In the foot of a robot arm, a loop of cable winds round a fixed pedestal while the column above turns through 370°. A guide must keep the loop's upper leg out of the stop mechanism above it.

Heights are from the foot's mounting face, angles about the turning axis.

- Pedestal at height 312 mm: a circle of radius 248.6 mm, blended by tangents into one of radius 150.6 mm centred 150 mm out at 200°. The main circle tapers to 248.2 mm at height 330 mm. Its surface is as cast.
- Four M6 threads in the pedestal at height 330 mm, at 54°, 126°, 270° and 342°, facing outward.
- The column's inner wall turns at radius 336 mm. Outside it, the column's flat underside turns at height 315 mm. The stop's pawl sweeps above height 350 mm.
- The cable bundle is 38 mm thick, runs near radius 300 mm, or about 320 mm where the pedestal reaches out at 200°, and rises to height 312 mm. It pushes up with less than 50 N.
- Dry, some dust. 1,000 a year.

The cable needs a flat roof, and the pedestal offers only threads in its side. One laser-cut ring of 4 mm mild steel with four tabs bent up does both jobs, without welding. It is zinc-plated.

The ring's underside lies at 312 mm. Its outer radius of 315 mm covers the middle of the cable's path round the main circle and leaves 21 mm to the turning wall. At the swell the cable's middle runs about 5 mm outside the rim. There the rim and the column's underside hold it between them: a 38 mm bundle sinks only about 3 mm into the 21 mm gap, and its top stays below 320 mm. The opening follows the pedestal's outline, with about 12 mm of room round the main circle and 3 mm at the swell, so the rough casting touches only the shims behind the tabs. The ring is 54.5 mm wide over most of its length and 11.5 mm at the swell.

Each tab is 24 mm wide and 28 mm high, with a 6.6 mm hole 18 mm up to meet the thread. Its top ends at 340 mm, 10 mm under the pawl. The inside bend radius equals the sheet's thickness.

The tabs' inner faces stand at radius 250.5 mm, 2.3 mm off the pedestal at the threads. A casting of this size can be 1 mm too large in radius: over tabs at 248.5 mm, with only 0.3 mm of room, the closed ring would not go on. Shim washers on the screws, between tab and casting, fill the gaps: 2.3 mm at a true casting, 1.3 mm at the largest. M6 x 16 screws still reach 9.7 mm into a true one.

The moving cable leans on the rim at the swell, and a square laser-cut edge would wear it. The rim's lower edge is therefore rounded to 1 mm before plating. The opening's edge is only deburred: even at the swell it lies 16.5 mm inside the cable's middle, where the round bundle is already about 9 mm below the ring.

CAD program (CadQuery, mm):

```python
"""Loop guide. z = 0 is the ring's underside, 312 mm above the foot's mounting face."""

import math
import cadquery as cq

CLEAR = {3: 3.4, 4: 4.5, 5: 5.5, 6: 6.6, 8: 9, 10: 11, 12: 13.5, 16: 17.5, 20: 22, 24: 26}


def polar(radius, angle):
    return radius * math.cos(math.radians(angle)), radius * math.sin(math.radians(angle))


def pear(plane, big, small, distance):
    """Two circles and their tangents: radius big at the origin, small at that distance along -x."""
    lean = 90 + math.degrees(math.asin((big - small) / distance))
    (bx, by), (sx, sy) = polar(big, lean), polar(small, lean)
    return (
        cq.Workplane(plane)
        .moveTo(bx, -by)
        .threePointArc((big, 0), (bx, by))
        .lineTo(sx - distance, sy)
        .threePointArc((-distance - small, 0), (sx - distance, -sy))
        .close()
    )


PAWL_ANGLE = 110
DOG_ANGLE = PAWL_ANGLE + 90
SWELL_AT = 150
SWELL_LESS = 98
LOOP_GUIDE_R = 315
LOOP_GUIDE_T = 4
LOOP_GUIDE_ANGLES = (54, 126, 270, 342)
PEDESTAL_R = 248.5  # about what the casting measures at the ring; it can be 1 more
LOOP_TAB_R, LOOP_TAB_W, LOOP_TAB_H, LOOP_TAB_HOLE = PEDESTAL_R + 2, 24, 28, 18  # shim washers fill the gaps behind the tabs
LOOP_RIM_ROUND = 1  # on the rim's lower edge, where the moving cable leans


def loop_guide_ring(thickness):
    opening = (
        pear("XY", PEDESTAL_R + 12, PEDESTAL_R + 3 - SWELL_LESS, SWELL_AT)
        .extrude(thickness)
        .rotate((0, 0, 0), (0, 0, 1), DOG_ANGLE - 180)
    )
    return (
        cq.Workplane("XY")
        .circle(LOOP_GUIDE_R)
        .extrude(thickness)
        .faces("<Z")
        .edges()
        .fillet(LOOP_RIM_ROUND)
        .cut(opening)
    )


t, r = LOOP_GUIDE_T, LOOP_TAB_R
guide = loop_guide_ring(t)

tab = (
    cq.Workplane("XZ")
    .moveTo(r + 2 * t, 0)
    .lineTo(r + 20, 0)
    .lineTo(r + 20, t)
    .lineTo(r + 2 * t, t)
    .radiusArc((r + t, 2 * t), t)
    .lineTo(r + t, LOOP_TAB_H)
    .lineTo(r, LOOP_TAB_H)
    .lineTo(r, 2 * t)
    .tangentArcPoint((2 * t, -2 * t))
    .close()
    .extrude(LOOP_TAB_W / 2, both=True)
    .cut(cq.Workplane("YZ", origin=(r - 1, 0, LOOP_TAB_HOLE)).circle(CLEAR[6] / 2).extrude(t + 2))
)
for angle in LOOP_GUIDE_ANGLES:
    guide = guide.union(tab.rotate((0, 0, 0), (0, 0, 1), angle))

result = guide
```
